This hub carries one driven wheel of a 12 kg indoor robot; 4,000 are needed a year. Take the axis and the hub's inner end as datum. It turns on a fixed 8 mm journal in two 8 × 16 × 5 mm ball bearings, whose outer faces lie 38 mm apart. A brass pinion of 20 teeth, module 1, 20°, drives it from 28 mm off the axis, over the first 7 mm. A fixed, greased cover surrounds it up to 13 mm from the datum, with an inside radius of at least 19.9 mm, and should be nearly closed by the hub. From 14 to 38 mm sits a bonded rubber tyre of 68 mm bore, tapering to 67.5 mm. Torque peaks at 2.2 N m. The wheel usually carries 27 N, and the whole 120 N if the robot is tipped onto it.

Gear, seal, rim and bearing boss all turn together, so at 4,000 a year I mould them as one piece in glass-filled nylon.

The 28 mm centres and the pinion fix 36 teeth. At the peak they carry 2.2/0.018 = 122 N, which bends them to about 46 MPa over the pinion's 7 mm. The gear is 8 mm wide. Behind it a drum of about 39 mm diameter runs some 0.6 mm inside the cover's mouth and keeps grease in and dirt out.

The tyre's middle lies 26 mm from the datum, between the two bearings, so the load doesn't overhang. Six ribs, 1.2 mm thick at their free edge, tie boss to rim, and walls stay between about 2 and 3.5 mm so that they shrink evenly.

Moulded seats would not be round enough. They are moulded with 0.25 mm of stock and bored to 15.94 mm, a press fit. A 14 mm bore between them leaves each a shoulder.

CAD program (build123d, mm):

```python
"""Wheel hub. Gear, drum, ribbed rim and bearing boss in one moulding. Its seats are moulded with stock, and bored."""

import math
from build123d import *

WALL = 2.5  # moulded shells
PLATE = 3  # the arm that holds the journal
DRAFT = 0.6  # degrees, where a rib isn't given its own; this hub's ribs have 0.5
COVE = 1.25
MODULE, BACKLASH = 1, 0.12  # all spur gears; each wheel's teeth are so much thinner
BEARING_688 = (8, 10.6, 16, 5)
PRESS_PLASTIC = 0.06
WHEEL_D = 80
WHEEL_W = 24
TRACK = 300
TYRE = 6
WHEEL_TEETH = 36
WHEEL_FACE = 8
ARM_X = 112
STUB_COLLAR = 9
STUB_JOURNAL = 38
HUB_X = ARM_X + PLATE + STUB_COLLAR
HUB_WEB = (TRACK - WHEEL_W) / 2 - HUB_X
Z = Vector(0, 0, 1)


def around(radius, angle, z=0):
    """A point at an angle about the axis, from -y towards +x."""
    return Vector(radius * math.sin(math.radians(angle)), -radius * math.cos(math.radians(angle)), z)


def rib(plane, size, length, draft=DRAFT, corner=0):
    """A rectangular rib or pocket that starts with this size and widens by its draft."""
    grow = length * math.tan(math.radians(draft))
    with BuildPart() as part:
        for height, more in ((0, 0), (length, grow)):
            with BuildSketch(plane.offset(height)):
                RectangleRounded(size[0] + 2 * more, size[1] + 2 * more, corner + more) if corner else Rectangle(size[0] + 2 * more, size[1] + 2 * more)
        loft(ruled=True)
    return part.part


def turned(*runs, arc=360, start=0):
    """A body of revolution about Z. Each run of (radius, height) is a polyline, or a smooth curve if it is a tuple. A third number rounds a corner."""
    edges, points = [], [[Vector(r, 0, z) for r, z, *_ in run] for run in runs]
    for run, these, following in zip(runs, points, points[1:] + points[:1]):
        edges += [Edge.make_spline(these)] if isinstance(run, tuple) else [Edge.make_line(a, b) for a, b in zip(these, these[1:])]
        if (these[-1] - following[0]).length > 1e-6:
            edges.append(Edge.make_line(these[-1], following[0]))
    section = Face(Wire(edges))
    for r, z, radius in (corner for run in runs for corner in run if len(corner) == 3):
        section = section.fillet_2d(radius, section.vertices().sort_by_distance((r, 0, z))[:1])
    return Solid.revolve(section, arc, Axis.Z).rotate(Axis.Z, start)


def gear_outline(teeth):
    """Involute teeth of 20 degrees, one of them on +x."""
    pitch, pressure = MODULE * teeth / 2, math.radians(20)
    base, tip, root = pitch * math.cos(pressure), pitch + MODULE, pitch - 1.25 * MODULE
    involute = lambda a: math.tan(a) - a
    half = lambda r: (math.pi * MODULE / 2 - BACKLASH) / (2 * pitch) + involute(pressure) - involute(math.acos(min(base / r, 1)))
    at = lambda r, a: Vector(r * math.cos(a), r * math.sin(a))
    foot, edges = max(base, root), []
    flank = (foot, foot + 0.45 * (tip - foot), tip)
    for k in range(teeth):
        a, step = 2 * math.pi * k / teeth, 2 * math.pi / teeth
        for side in (-1, 1):
            edges.append(Edge.make_three_point_arc(*(at(r, a + side * half(r)) for r in flank)))
            if foot > root:
                edges.append(Edge.make_line(at(root, a + side * half(foot)), at(foot, a + side * half(foot))))
        edges.append(Edge.make_three_point_arc(at(tip, a - half(tip)), at(tip, a), at(tip, a + half(tip))))
        edges.append(Edge.make_three_point_arc(at(root, a + half(foot)), at(root, a + step / 2), at(root, a + step - half(foot))))
    return Face(Wire.combine(edges, 1e-5)[0])


RIM_R, HUB_PARTING, HUB_BORE = WHEEL_D / 2 - TYRE, 6, 14


def hub_seat(stock=0):
    """A bearing's seat in the wheel hub, from its lead-in to its floor: radius and depth."""
    seat, wide = (BEARING_688[2] - PRESS_PLASTIC) / 2 - stock, BEARING_688[3]
    return [(seat + 0.4, 0), (seat, 0.4), (seat, wide), (HUB_BORE / 2, wide)]


stock = 0

seat, end, web = hub_seat(stock), STUB_JOURNAL, HUB_WEB
outer = [(r, end - z) for r, z in seat[:-1]] + [(HUB_BORE / 2 + 0.3, end - BEARING_688[3]), (HUB_BORE / 2, HUB_PARTING)]
section = [(15, 0), (15, WHEEL_FACE), (19.3, WHEEL_FACE), (19.5, web, COVE), (RIM_R, web), (RIM_R - 0.25, web + WHEEL_W), (RIM_R - 2.3, web + WHEEL_W), (RIM_R - 2.6, web + WALL, COVE),
           (17.1, web + WALL, WALL), (17, WHEEL_FACE + WALL, COVE), (14.6, WHEEL_FACE + WALL), (14.5, WALL, COVE), (10.5, WALL, COVE), (10.1, end), *outer, *seat[::-1]]
with BuildPart() as hub:
    add(turned(section))
    extrude(gear_outline(WHEEL_TEETH) - Face(Wire.make_circle(14.8)), amount=WHEEL_FACE, dir=Z)
    spokes = [rib(Plane((0, 0, end - 5), x_dir=around(1, a), z_dir=-Z), (2 * RIM_R, 1.2), end - 6, 0.5) for a in (0, 60, 120)]
    room = turned([(9.5, 2), (15, 2), (15, WHEEL_FACE + 1), (18, WHEEL_FACE + 1), (18, web + 1), (RIM_R - 1.2, web + 1), (RIM_R - 1.2, end), (9.5, end)])
    add([spoke & room for spoke in spokes])

result = hub.part
```
